- Job: stiffen the corner of an L-shaped bracket that carries the end of a track beam on a crawler mower.
- Datum: the bracket's inner corner. Its upright rises 199 mm and its shelf runs 100 mm outward. Both are 4 mm steel, with an 8 mm inside bend radius. A 4 mm body wall backs the upright.
- The beam's inner flange stands under the shelf, 74.5 to 78.5 mm out.
- A cross tube meets the wall's far side and takes the moment, 110 mm above the shelf at the front corners and 124 mm at the rear ones.
- The track's edge is 36 mm out. Beyond that, its underside passes 43 mm above the shelf. Its guide lugs hang lower, from 86 mm out.
- Worst load: 1.9 kN upward, 126 mm out, with the machine rocking on two corners.
- Mud and wet grass.
- 1200 a year.

The load makes 1.9 kN x 126 mm = 239 N m at the corner, and the track leaves little room to brace it. A flat 6 mm plate, cut by laser from S355 and welded in, needs no tooling.

The toe runs 80 mm out, so it ends just past the beam's flange and short of the guide lugs. It slopes down to 8 mm at its tip, under the track. Above the toe the plate narrows to 26 mm, which leaves 10 mm to the track's edge, and it rises to 190 mm, well past the cross tube.

With a 60 mm strip of bracket and wall acting as its flange, the narrow part sees about 136 MPa. The toe works harder: at the near face of the beam's flange it is only 11 mm high and carries 1.9 kN x 51.5 mm = 98 N m. With a 60 mm strip of the 4 mm shelf as its flange, that makes about 280 MPa. S355 yields at 355 MPa, so the toe holds with a fifth in hand, and it is the plate's weakest place. A 30 mm radius eases the inner corner between toe and column. The 8 mm corner cut clears the bracket's bend by about 2 mm.

The model, in build123d:

```python
"""Corner gusset. Its low toe reaches the beam's inner flange, under the track."""

from build123d import *

GUSSET_T = 6
GUSSET_H = 190


def outline(corners):
    """A polygon; a corner (u, v, radius) is rounded."""
    with BuildSketch() as flat:
        Polygon(*[c[:2] for c in corners], align=None)
        for u, v, *radius in corners:
            if radius and radius[0]:
                fillet(flat.vertices().sort_by_distance((u, v, 0))[0], radius[0])
    return flat.sketch


toe = 80
waist = (26, 38)

with BuildPart() as plate:
    with BuildSketch():
        add(outline([(8, 0), (toe, 0), (toe, 8), (*waist, 30), (waist[0], GUSSET_H - 12, 4), (12, GUSSET_H, 4), (0, GUSSET_H), (0, 8)]))
    extrude(amount=GUSSET_T / 2, both=True)

result = plate.part
```
